- Brings the drive from change gears into a dividing head; 400 a year.
- Datum: the middle of the helical gear on this shaft, positive toward the change gears.
- Helical gear: 25 mm bore, 14 mm long, key 5 x 5 x 12. Its thrust, up to 160 N, acts either way.
- A washer, 22.1 x 32 x 2 mm, lies between gear and housing.
- Housing: plain 22 mm bore from 9.2 to 91 mm, fed with oil from the gear's side only. Round the gear there is a 54 mm room, closed at -15.5 mm.
- Change gears: 20 mm bore, key 6 x 6 x 14, clamped from 91.1 to 112 mm by a hand nut with M16 thread, 16 mm long. The clamped stack takes thrust on the housing's end.
- Torque: about 4 Nm, hand speeds.

The gear, the housing and the change gears all go on from one end, so the shaft steps down that way: a 31 mm collar, then 25, 22, 20 mm and M16. The collar is 3 mm thick and stops the gear. It ends at -10 mm, 5.5 mm short of the room's cover.

The 21.96 mm journal runs the length of the housing's bore. Its shoulder stands at 91.1 mm, 0.1 mm beyond the housing, so tightening the nut clamps the change gear to the shaft and not to the housing. Thrust goes one way through the washer and the other way through the clamped stack.

Oil arrives only at the gear's end. A groove 5 mm wide and 1 mm deep carries it along the journal to 79 mm, and the last 12 mm of journal stays whole. The groove starts at 9 mm, behind the washer. With a plain housing face, oil would reach it only through the 0.2 mm of end play, and thrust toward the change gears closes that gap. So the housing's designer is asked for an oil slot in the face behind the washer, 3 mm wide and 2 mm deep, running upward from the bore to 20 mm from the axis. The washer's rim is at 16 mm, which leaves the top 4 mm of the slot open to the gear's room. Even with the gap closed, the first 2 mm of the groove pass under the slot once a turn and take oil from it. The housing as drawn has no slot yet, and must get it before the shaft is made.

At 4 Nm the stress is negligible; the given bores set every diameter. C45 bar, turned between chuck and centre, is enough, with a keyseat for each gear.

The model, in FreeCAD:

```python
"""Input shaft."""

import FreeCAD as App
import Part
from FreeCAD import Vector

RUN = 0.04
SLIP = 0.02
LEAD_IN = 0.5
GEAR_KEY = (5, 5, 12, 3, 2.3)
INPUT_KEY = (6, 6, 14, 3.5, 2.8)
HELICAL_W = 14
HELICAL_BORE = 25
INPUT_BOSS_END = 91
INPUT_D = 22
CHANGE_SEAT = 20
SPACER_END = 112
NUT_L = 16
NUT_THREAD = 16
OIL_GROOVE, OIL_GROOVE_Z = (5, 5, 70, 1), 44  # leads oil from the gear room along the input shaft


def turned(*corners):
    """A half section of (diameter, z) corners, revolved about z; a third number chamfers its corner."""
    at, points = [Vector(c[0] / 2, 0, c[1]) for c in corners], []
    for i, corner in enumerate(corners):
        ends = (at[i - 1], at[(i + 1) % len(at)])
        points += [at[i] + (end - at[i]).normalize() * corner[2] for end in ends] if any(corner[2:]) else [at[i]]
    face = Part.Face(Part.makePolygon(points + [points[0]]))
    return face.revolve(Vector(0, 0, 0), Vector(0, 0, 1), 360)


def stepped(start, *steps, ends=(0.5, 0.5), seats=()):
    """Steps of (diameter, z at which it ends) from z = start, with both ends chamfered; the diameters in seats have a lead-in."""
    starts = [start] + [z for _, z in steps]
    corners = [(d, z) for (d, end), begin in zip(steps, starts) for z in (begin, end)]
    between = [(d, z, LEAD_IN * (round(d) in seats and d == max(e for e, at in corners if at == z))) for d, z in corners[1:-1]]
    return turned((0, start), (*corners[0], ends[0]), *between, (*corners[-1], ends[1]), (0, starts[-1]))


def keyseat(d, z, key):
    x = d / 2 - key[3]
    r = key[0] / 2
    low, high = z - key[2] / 2 + r, z + key[2] / 2 - r
    seat = Part.Wire([
        Part.LineSegment(Vector(x, r, low), Vector(x, r, high)).toShape(),
        Part.Arc(Vector(x, r, high), Vector(x, 0, high + r), Vector(x, -r, high)).toShape(),
        Part.LineSegment(Vector(x, -r, high), Vector(x, -r, low)).toShape(),
        Part.Arc(Vector(x, -r, low), Vector(x, 0, low - r), Vector(x, r, low)).toShape(),
    ])
    return Part.Face(seat).extrude(Vector(key[1], 0, 0))


INPUT_SHOULDER = INPUT_BOSS_END + 0.1
INPUT_KEY_Z = INPUT_BOSS_END + 9

shaft = stepped(-HELICAL_W / 2 - 3, (31, -HELICAL_W / 2), (HELICAL_BORE - SLIP, HELICAL_W / 2), (INPUT_D - RUN, INPUT_SHOULDER),
                (CHANGE_SEAT - SLIP, SPACER_END - 2), (13, SPACER_END + 1), (NUT_THREAD, SPACER_END + NUT_L),
                ends=(0.5, 1.5), seats=[HELICAL_BORE, INPUT_D, CHANGE_SEAT])
shaft = shaft.cut(keyseat(HELICAL_BORE, 0, GEAR_KEY))
shaft = shaft.cut(keyseat(INPUT_D, OIL_GROOVE_Z, OIL_GROOVE))
shaft = shaft.cut(keyseat(CHANGE_SEAT, INPUT_KEY_Z, INPUT_KEY))  # takes change gears with a 20 mm keyed bore

result = shaft
Part.show(result)
```
